A gantry on a driverless truck has a post on each side, with a control box hung across the two. Below the box the gap should be closed and the two sides tied together.

1. Corner plates, 3 mm thick and 189 high, stand at both sides. Their inner edges are at x ±275 from the middle, and their feet at z 0.
2. The box's lower edge is at z 196.5.
3. A stiffening channel, 542 long, will lie against the rear face from z 4 to 60.
4. The gantry's upper part weighs 25 kg and sways sideways at up to 5 m/s².
5. The panel is in plain view and has to stay flat.
6. It is used indoors. We need 120 a year.

Flatness matters more than strength here, since 25 kg at 5 m/s² is only 125 N. A long weld down each edge would pull thin sheet out of flat. So the panel, 3 mm S235 like the corner plates, stops 3 mm short of them on both sides, and two tabs a side bridge the seam. Only these tabs, each 24 mm high, are welded to the corner plates.

The tabs reach exactly to x ±275, so they also centre the panel in the jig. The lower pair starts at z 64, just above the stiffening channel, and the upper pair at 146.5. The two tabs on a side have 2 × 24 × 3 = 144 mm² of steel to carry the sway.

The panel is 195 high and ends 1.5 mm below the box's lower edge. It is a single laser-cut blank without bends, powder coated with the gantry.

That gap is there because the box's back plate stands right above the top edge. Paint and welding tolerance can lift the panel by 0.5 mm or more, and if it reached up to z 196.5, the box would then no longer meet its screw holes.

The model, in FreeCAD:

```python
"""Cross panel, drawn lying flat: its height runs along y from the corner plates' feet, and its rear face lies on z = 3."""

import FreeCAD as App
import Part
from FreeCAD import Vector

POST_W = 30
UPPER_POST_X = 290
UPPER_POST_Z = 1187
GANTRY_T = 3
BOX_H = 245
BOX_Z = 1506


def make_cross_panel():
    half, box_edge, seam, gap, tab = UPPER_POST_X - POST_W / 2, BOX_Z - BOX_H / 2 - UPPER_POST_Z, 3, 1.5, 24
    panel = Part.makeBox(2 * (half - seam), box_edge - gap, GANTRY_T, Vector(seam - half, 0, 0))  # the gap takes up paint and welding tolerance under the box
    tabs = []
    for z in (64, box_edge - 50):  # tabs bridge the seams to the gussets
        tabs.append(Part.makeBox(2 * half, tab, GANTRY_T, Vector(-half, z, 0)))
    return panel.multiFuse(tabs).removeSplitter()


result = make_cross_panel()
Part.show(result)
```
